- Swinging gear case that carries a floor robot's left drive wheel; 50,000 a year.
- Datum: pivot axis at the motor's front face; x to the wheel's axle, y up, z away from the wheel.
- Motor: can 24.4 x 30.8 behind z 0, boss 6.4, M3 screws at y ±8.5.
- Gears, z 2.4 to 11.8, at x 14, 32.6 and 55; tip radii 11.4, 15.4, 18.2. The first two run on 2 mm pins. Axle bush: 7 across, z −1 to 2, flange 9 behind.
- Cover at z 12.4: 2.2 screws at (20, ±19.3) and (78.2, 0).
- Pivot bearings: bore 30.4 from z −19.6 to −14.7, then 28.4 to −22.7; at the other end the cover's stub, 7 across, turns in a bore of 7.3 at z 16.7 to 19.1.
- Spring: 11 N towards +x, at (0, 28.3), z 10.4.
- Drop: 29°. By then a switch roller at y 25 to 29, z 6, must be pushed to x 0.6.
- Wheel: 11 N at z −9.5; 0.67 N m stalled.

The motor sits in the pivot itself: a sleeve round its can is also the journal, so the arm needs no separate shaft and the leads hardly move. The motor's room is 25.4 across at its mouth. The sleeve is about 2.2 thick, and 1.3 at the journal, which is 28 across and runs with 0.4 play.

ABS is stiff enough and moulds all of it in one piece. The case follows the gears as a hull of radius 15.2 at the pivot and 21.2 at the axle, with walls of 1.8. The core forms the gear room, the cavity the sleeve. Pins and bush are pressed into bores 0.02 and 0.08 tight.

A lever 4 thick rises to the spring. Its 11 N x 28.3 / 55 press the wheel down with 5.7 N.

The switch is tripped by a horn 2 thick that reaches 29.5 from the pivot. It leans back 29 degrees at rest, so at full drop it stands upright with its face at about x 0.9, past the 0.6 that the switch needs.

The model, in build123d:

```python
"""Left arm."""

import math
from functools import cache
from build123d import *

CASE = 1.8
DRAFT, CORE_DRAFT = 1.0, 0.6
PILOT = 2.3
SMALL_PILOT = 1.75
GRIP, PIN_GRIP = 0.08, 0.02  # interference in plastic: of a bush or hub, and of a thin pin
LEAD_IN = 0.3  # the chamfer at the mouth of a press fit
SIDES = (-1, 1)  # below and above the pivot axis, for the motor's screws
WHEEL_TRAIN = ((0.5, 12, 44), (0.6, 12, 50), (0.8, 12, 44))  # module, pinion, wheel of each stage
GEAR_PIN = 2.0
LOW_LAYER = (2.4, 7.4)


def spans(train):
    """The distance between the shafts of each stage."""
    return [module * (pinion + wheel) / 2 for module, pinion, wheel in train]


WHEEL_W = 17.0
TRACK = 226.0
ARM, ARM_DROP = sum(spans(WHEEL_TRAIN)), 29.0
ARM_PINS = (spans(WHEEL_TRAIN)[0], sum(spans(WHEEL_TRAIN)[:2]))
ARM_Y, ARM_RIM, ARM_RADII = TRACK / 2 + WHEEL_W / 2 + 1, 12.4, (15.2, 21.2)
ARM_EARS = ((20.0, 19.3), (20.0, -19.3), (ARM + 23.2, 0.0))
JOURNAL_D = 28.0
LEVER = 28.3
LEVER_T = 4.0
WELL_Y = (102.8, 139.2)
HORN = 29.5
MOTOR_HOLES = 17.0
CUT = Mode.SUBTRACT


def polar(r, angle, x=0.0, y=0.0):
    return x + r * math.cos(math.radians(angle)), y + r * math.sin(math.radians(angle))


def shape(points, r=0.0):
    with BuildSketch() as sketch:
        area = sum(a[0] * b[1] - a[1] * b[0] for a, b in zip(points, [*points[1:], points[0]]))
        Polygon(*(points if area > 0 else points[::-1]), align=None)
        if r:
            fillet(sketch.vertices(), r)
    return sketch.face()


def rect(x0, x1, y0, y1, r=0.0):
    return shape([(x0, y0), (x1, y0), (x1, y1), (x0, y1)], r)


def disc(d, spot=(0, 0)):
    return Pos(*spot) * Face(Wire.make_circle(d / 2))


def discs(d, spots):
    return [disc(d, spot) for spot in spots]


def hull(a, ra, b, rb):
    """The outline round two circles."""
    way = math.degrees(math.atan2(b[1] - a[1], b[0] - a[0]))
    turn = math.degrees(math.acos((ra - rb) / math.dist(a, b)))
    with BuildSketch() as sketch:
        with BuildLine():
            near = ThreePointArc(*(polar(ra, way + t, *a) for t in (turn, 180, -turn)))
            far = ThreePointArc(*(polar(rb, way + t, *b) for t in (-turn, 0, turn)))
            Line(near @ 1, far @ 0)
            Line(far @ 1, near @ 0)
        make_face()
    return sketch.face()


def prisms(outlines, z0, z1, draft=DRAFT, on=Plane.XY):
    """Outlines drawn at z0 and extruded to z1, narrowing by the draft."""
    solids = []
    for face in outlines if isinstance(outlines, list) else [outlines]:
        face, way = face if face.normal_at().Z > 0 else -face, Vector(0, 0, abs(z1 - z0))
        solid = Solid.extrude_taper(face, way, draft) if draft else Solid.extrude(face, way)
        solids.append(on.location * Pos(0, 0, z0) * (solid if z1 > z0 else solid.mirror(Plane.XY)))
    return solids


def rise(outlines, z0, z1, mode=Mode.ADD, draft=DRAFT, on=Plane.XY):
    """An extrusion with draft, in the piece that is being built."""
    add(prisms(outlines, z0, z1, draft, on), mode=mode)


def flat(outlines, z0, z1, mode=Mode.ADD, on=Plane.XY):
    """An extrusion without draft."""
    rise(outlines, z0, z1, mode, 0, on)


def pin(spot, z0, z1, d, on=Plane.XY):
    """The room of a core pin whose root, at z0, is d across."""
    return prisms(disc(d, spot), z0, z1, CORE_DRAFT, on)[0]


def holes(spots, z0, z1, d=PILOT, on=Plane.XY):
    add([pin(spot, z0, z1, d, on) for spot in spots], mode=CUT)


def turned(points, spot=(0, 0)):
    """A solid of revolution about z, from (radius, z) corners."""
    return Pos(*spot) * Solid.revolve(Plane.XZ * shape(points), 360, Axis.Z)


def seat(spot, z0, z1, d):
    """A bore for a press fit, with a lead-in at its mouth, z0."""
    lead = z0 + math.copysign(LEAD_IN, z1 - z0)
    add(turned([(0, z0), (d / 2 + LEAD_IN, z0), (d / 2, lead), (d / 2, z1), (0, z1)], spot), mode=CUT)


def rounded(body, r, z):
    """A box or a room with all its edges rounded, but those of its open side at z."""
    faces = {}
    for face in body.faces():
        for edge in face.edges():
            faces.setdefault(edge, []).append(face.normal_at(edge @ 0.5))
    return body.fillet(r, [edge for edge, normals in faces.items() if normals[0].get_angle(normals[-1]) > 20 and abs((edge @ 0.5).Z - z) > 0.01])


def arm_outline(grow=0.0):
    return hull((0, 0), ARM_RADII[0] + grow, (ARM, 0), ARM_RADII[1] + grow)


def ears(spots, r, toward):
    """Lugs round screw holes, each tied to the nearest of some centres."""
    return [hull(spot, r, tuple(Vector(spot) + (Vector(min(toward, key=lambda c: math.dist(c, spot))) - Vector(spot)).normalized() * 3)[:2], r + 0.3) for spot in spots]


@cache
def make_left_arm():
    """The gear case that swings about its motor, with a lever for the spring and a horn that trips the switch at full drop."""
    shoulder, end, pins = WELL_Y[0] + 0.3 - ARM_Y, WELL_Y[0] - 3 - ARM_Y, [(x, 0) for x in ARM_PINS]
    with BuildPart() as arm:
        rise(arm_outline(), ARM_RIM, 0)
        rise(ears(ARM_EARS, 2.4, [(22, 0), (ARM, 0)]), ARM_RIM, 3)
        rise(hull((0, 0), 6, (0, LEVER), 3), ARM_RIM, ARM_RIM - LEVER_T, draft=CORE_DRAFT)
        rise(Rot(0, 0, 90 + ARM_DROP) * rect(10, HORN, -1, 1), ARM_RIM, 0)
        add(rounded(prisms(arm_outline(-CASE), ARM_RIM, CASE)[0], CASE / 2, ARM_RIM), mode=CUT)
        rise(disc(2 * ARM_RADII[0] - 0.6), 0, shoulder)
        rise(disc(JOURNAL_D), shoulder, end)
        flat(discs(5, pins), -1.5, LOW_LAYER[0] - 0.1)
        add(rounded(prisms(disc(25.4), end, 0)[0], 0.8, end), mode=CUT)  # the radius of the motor's can
        flat(disc(10.4, (ARM, 0)), -1, 2)
        flat([disc(6.6), *discs(3.2, [(0, s * MOTOR_HOLES / 2) for s in SIDES])], -2, LOW_LAYER[0], CUT)
        seat((ARM, 0), -1, 2, 7 - GRIP)
        for spot in pins:
            seat(spot, LOW_LAYER[0] - 0.1, 0, GEAR_PIN - PIN_GRIP)
        holes(ARM_EARS, ARM_RIM, 4, SMALL_PILOT)
        rise(disc(2.3, (0, LEVER)), ARM_RIM - LEVER_T, ARM_RIM, CUT)
    return arm.part


result = make_left_arm()
```
